Needed: 1,600 a year, two per robot arm. The part closes the rear of a hollow servo motor and holds its rear bearing. Positions run from the housing's end, plus into the motor.
- Housing: bore 70, outside 82, M3 threads at 38 mm radius at 0°, 180° and 45°, 135°, 225°, 315°.
- Bearing: 42 outside, −5.8 to +1.2, sliding; behind it a 2 mm wave spring, 36 to 41.5 mm across, pushing 230 N.
- Winding: 63 mm across, ending at +3; 2.5 mm clear of metal.
- Shaft: 30 mm, passing through.
- Encoder head: seat at −9, three M3 at 28.5 mm radius from 80°.
- Encoder cover: bore 67, rim at −7.5, uses the four 45° threads. The spring must stay held while it is off.
- Motor leads: 6 mm hole, 29.5 mm radius, −100°.

The bearing has to run true to the housing, so the cap centres itself in the 70 mm bore by a ring 4.5 mm high, 0.01 mm tight. The ring is only 1 mm thick, because its inside must stay 68 mm to clear the winding by 2.5.

I turn it from 6061 bar and leave it bare: an anodised film of 0.01 mm would narrow the bearing bore by about 0.01 mm, which is all its play, and make the centring ring as much tighter. The bearing bore is 42.01 mm, so the outer ring can slide on its spring. A lip 1.2 mm thick, bored 35, backs the spring; 230 N shears it with less than 2 MPa.

Two screws hold the cap when the encoder cover is off. Their heads must not lift that cover, so they sit in milled notches whose floor is at −4. A 3 mm head then ends at −7, half a millimetre below the cover's rim. A step of 66.96 mm, 1.5 high, centres the cover.

CAD program (build123d, mm):

```python
"""Motor end cap."""

import math
from build123d import *

def polar(radius, angle, centre=(0, 0)):
    return centre[0] + radius * math.cos(math.radians(angle)), centre[1] + radius * math.sin(math.radians(angle))


def ring(radius, count, start=0, centre=(0, 0)):
    return [polar(radius, start + 360 * k / count, centre) for k in range(count)]


CLEAR = {3: 3.4, 4: 4.5, 5: 5.5, 6: 6.6, 8: 9, 10: 11}
SLIP = 0.04
CLOSE = 0.01
LEAD_IN = 0.5
JOURNAL = 30
MOTOR_BEARING = 42
MOTOR_BEARING_WIDTH = 7
REAR_SEAT = MOTOR_BEARING + CLOSE
STATOR_D = 70
WINDING_ROOM_D = 68
HOUSING_D = 82
CAP_THICK = 9
CAP_PILOT = 1.5
WAVE_SPRING, REAR_SHOULDER = 2, 1.2  # the spring pushes the rear bearing and the shaft into the motor; the bearing stands 1.2 out of the cap
REAR_BEARING_Z = REAR_SHOULDER - MOTOR_BEARING_WIDTH  # from the housing's end
CAP_SPIGOT_D, CAP_SPIGOT = STATOR_D + CLOSE, 4.5  # tight in the housing's bore, which keeps the rear bearing on the axis
CAP_CIRCLE, CAP_NOTCH, CAP_NOTCH_FLOOR = 38, 6, -4  # two screws in notches hold the cap against the spring while the encoder cover is off
CAP_HOLES, CAP_NOTCH_HOLES = ring(CAP_CIRCLE, 4, 45), ring(CAP_CIRCLE, 2)
ENCODER_ROOM_D = 67
HEAD_HOLES = ring(28.5, 3, 80)
LEAD_CIRCLE = 29.5
LEAD_ANGLE = -100
LEAD_HOLE = 6
LEAD_AT = polar(LEAD_CIRCLE, LEAD_ANGLE)
ROUND = "round"


def chamfered(corners):
    """The corners (r, z) of a half section; a third number chamfers that corner."""
    points = []
    for k, (r, z, *size) in enumerate(corners):
        for other in (corners[k - 1], corners[(k + 1) % len(corners)]) if size else ():
            part = size[0] / math.dist((r, z), other[:2])
            points.append((r + (other[0] - r) * part, z + (other[1] - z) * part))
        points += [] if size else [(r, z)]
    return points


def half_section(corners):
    """A corner that ends in ROUND is rounded instead."""
    with BuildSketch(Plane.XZ) as section:
        with BuildLine():
            Polyline(*chamfered([corner[:2] if ROUND in corner else corner for corner in corners]), close=True)
        make_face()
        for r, z, radius, _ in (corner for corner in corners if ROUND in corner):
            fillet(corner_near(section, r, z), radius)
    return section.sketch


def corner_near(sketch, x, y):
    return sketch.vertices().sort_by_distance((x, y, 0))[0]


def end_cap_section():
    """z = 0 lies on the housing's end."""
    seat, spigot, coil, rear = REAR_BEARING_Z - WAVE_SPRING, CAP_SPIGOT_D / 2, WINDING_ROOM_D / 2, (ENCODER_ROOM_D - SLIP) / 2
    return [(REAR_SEAT / 2, 0, LEAD_IN), (coil, 0), (coil, CAP_SPIGOT), (spigot, CAP_SPIGOT, 0.3), (spigot, 0), (HOUSING_D / 2, 0, LEAD_IN),
            (HOUSING_D / 2, CAP_PILOT - CAP_THICK, LEAD_IN), (rear, CAP_PILOT - CAP_THICK), (rear, -CAP_THICK, 0.3), (JOURNAL / 2 + 2.5, -CAP_THICK), (JOURNAL / 2 + 2.5, seat), (REAR_SEAT / 2, seat)]


with BuildPart() as cap:
    revolve(half_section(end_cap_section()), Axis.Z)
    with BuildSketch(Plane.XY.offset(CAP_NOTCH_FLOOR)), PolarLocations(CAP_CIRCLE + CAP_NOTCH / 2, len(CAP_NOTCH_HOLES)):
        SlotCenterToCenter(CAP_NOTCH, CAP_NOTCH)
    extrude(amount=-CAP_THICK, mode=Mode.SUBTRACT)
    with Locations(*CAP_HOLES, *CAP_NOTCH_HOLES):
        Hole(CLEAR[3] / 2)
    with Locations(LEAD_AT):
        Hole(LEAD_HOLE / 2)
    with Locations(*HEAD_HOLES):
        Hole(1.5)

result = cap.part
```
